- The tubular middle of a motor that runs inside pressurised helium.
- End plates: 73.5 mm apart. Each has a round register, 94.95 mm across and 4.5 mm long, that enters the part and centres a shaft bearing. An O-ring, 95 x 1.78, lies round each register.
- Stator: 94.9 mm outside, 46 mm long, bonded in from 7.5 mm behind the front end.
- Eight M5 tie bolts run outside between the end plates, on a 109 mm circle. Nothing may reach beyond 52 mm radius, where the bolts begin.
- Pressure: up to 2 MPa inside, factor of 2 on yield. The tie bolts take the end force.
- Motor heat, about 50 W at most, leaves by the gas and the wall.
- Indoor air outside; 600 a year.

A plain tube does this job, since the tie bolts carry the 15 kN that parts the end plates. It is 6061 aluminium, which spreads the motor's heat, and is bored from tube stock, so far less is cut away than from solid bar.

The bore is 95 mm. It fits the registers with 0.05 mm of play and the stator with 0.1 mm for the bond, which keeps rotor and stator in line.

Each end is opened to 97.8 mm for the O-ring. The room left round the register is 1.43 mm, a squeeze of 20%. A cone from 98.6 mm, 0.7 long, leads the ring in without cutting it.

The outside is 101.6 mm, 1.2 mm clear of the bolts. The wall is 3.3 mm, and 1.9 mm at the O-rings. There the hoop stress is 2 x 97.8 / (2 x 1.9) = 51 MPa, a fifth of the yield. Both ends are alike, so the stator can be bonded in from either one.

The part in FreeCAD (millimetres):

```python
"""Motor housing."""

import FreeCAD as App
import Part
from FreeCAD import Vector

HOUSING_D = 101.6
HOUSING_BORE = 95
HOUSING_L = 73.5
HOUSING_MOUTH, HOUSING_SEAT = (98.6, 0.7), (97.8, 2.1)  # squeezes the O-ring onto the register

mouth, lead = HOUSING_MOUTH
seat, seat_l = HOUSING_SEAT
step = lead + seat_l

# Half section as (diameter, z): up the bore, then down the outside
section = [
    (mouth, 0),
    (seat, lead),
    (seat, step),
    (HOUSING_BORE, step),
    (HOUSING_BORE, HOUSING_L - step),
    (seat, HOUSING_L - step),
    (seat, HOUSING_L - lead),
    (mouth, HOUSING_L),
    (HOUSING_D, HOUSING_L),
    (HOUSING_D, 0),
]
points = [Vector(d / 2, 0, z) for d, z in section]
half = Part.Face(Part.makePolygon(points + points[:1]))

result = half.revolve(Vector(0, 0, 0), Vector(0, 0, 1), 360)
Part.show(result)
```
